This part carries the upright crankshaft of an orbital shaker on its base plate. Heights are from the plate's top, radii from the shaft's axis.

- Two 6001 ball bearings (12 x 28 x 8 mm), the lower one on the plate, with 7 mm spacers between them. Both seats must share one axis without adjustment on the line.
- The plate has a 24 mm hole under the shaft and four 4.8 mm holes at radius 18 mm, 90° apart, open from below.
- The shaft's shoulder, 15 mm across, comes down onto the upper inner ring.
- At 500 rpm the crank pulls with 135 N at height 62 mm, and a counterweight with 62 N the opposite way at 18.5 mm. Both turn with the shaft. About 100 N presses down.
- The counterweight passes at radius 23.5 mm, and a collar on the shaft turns at height 26 mm.
- 2,000 a year, indoors, under a cover.

Two bearings only 15 mm apart between centres must line up without a rig. So both sit in one straight bore, turned in a single chucking from aluminium bar.

The load turns with the shaft, so a loose outer ring would creep round in its seat. The bore is therefore 0.02 mm smaller than the rings, and they are pressed in.

The cup stands with its open end on the base plate. Its 2 mm lip, with a 24 mm bore, lies over the upper ring and clears the shaft's shoulder. The plate closes the other end, so the weight goes through rings and spacer straight into it. This makes the cup 25 mm high, 1 mm below the collar.

At 44 mm across it passes the counterweight by 1.5 mm and keeps 2 mm of metal on both sides of the threads. The tilting moment, 135 x 62 - 62 x 18.5 = 7,200 N mm, pulls a screw with about 7,200 / 36 = 200 N. Four M4 threads, 10 mm deep, take it.

The model, in FreeCAD:

```python
"""Bearing support, drawn upside down: z = 0 is the lip's outer face, and the open end at z = 25 stands on the base plate."""

import math

import FreeCAD as App
import Part
from FreeCAD import Vector

BEARING_D = 28
BEARING_W = 8
SEAT_PRESS = 0.02
CUP_D = 44
CUP_LIP = 2
CUP_BORE = 24
CUP_PITCH_R = 18
SPACER_L = 7
SUPPORT_H = 2 * BEARING_W + SPACER_L + CUP_LIP


def spread(place, points):
    """A pattern of points, laid on a place."""
    return [place + p for p in points]


def on_circle(radius, angles):
    return [Vector(radius * math.cos(math.radians(a)), radius * math.sin(math.radians(a)), 0) for a in angles]


CUP_SCREWS = on_circle(CUP_PITCH_R, range(0, 360, 90))


def blind_thread(d, tapped, drilled):
    """The room of a blind tapped hole, from z = 0 down."""
    core = {2.5: 2.05, 3: 2.5, 4: 3.3, 5: 4.2}[d] / 2
    tip = 0.6 * core
    thread = Part.makeCylinder(d / 2, tapped, Vector(0, 0, -tapped))
    drill = Part.makeCylinder(core, drilled - tapped, Vector(0, 0, -drilled))
    point = Part.makeCone(0, core, tip, Vector(0, 0, -drilled - tip))
    return thread.multiFuse([drill, point]).removeSplitter()


def bearing_cup(outer, bearing, bore, height):
    """Open at the top; the lip at its bottom keeps the outer ring."""
    cup = Part.makeCylinder(outer / 2, height)
    cup = cup.cut(Part.makeCylinder(bore / 2, height))
    cup = cup.cut(Part.makeCylinder((bearing - SEAT_PRESS) / 2, height - CUP_LIP, Vector(0, 0, CUP_LIP)))
    rims = [e for e in cup.Edges if e.BoundBox.ZMin > height - 0.01]
    return cup.makeChamfer(0.4, rims)


support = bearing_cup(CUP_D, BEARING_D, CUP_BORE, SUPPORT_H)
screw = blind_thread(4, 10, 13)
for p in spread(Vector(0, 0, SUPPORT_H), CUP_SCREWS):
    support = support.cut(screw.translated(p))

result = support
Part.show(result)
```
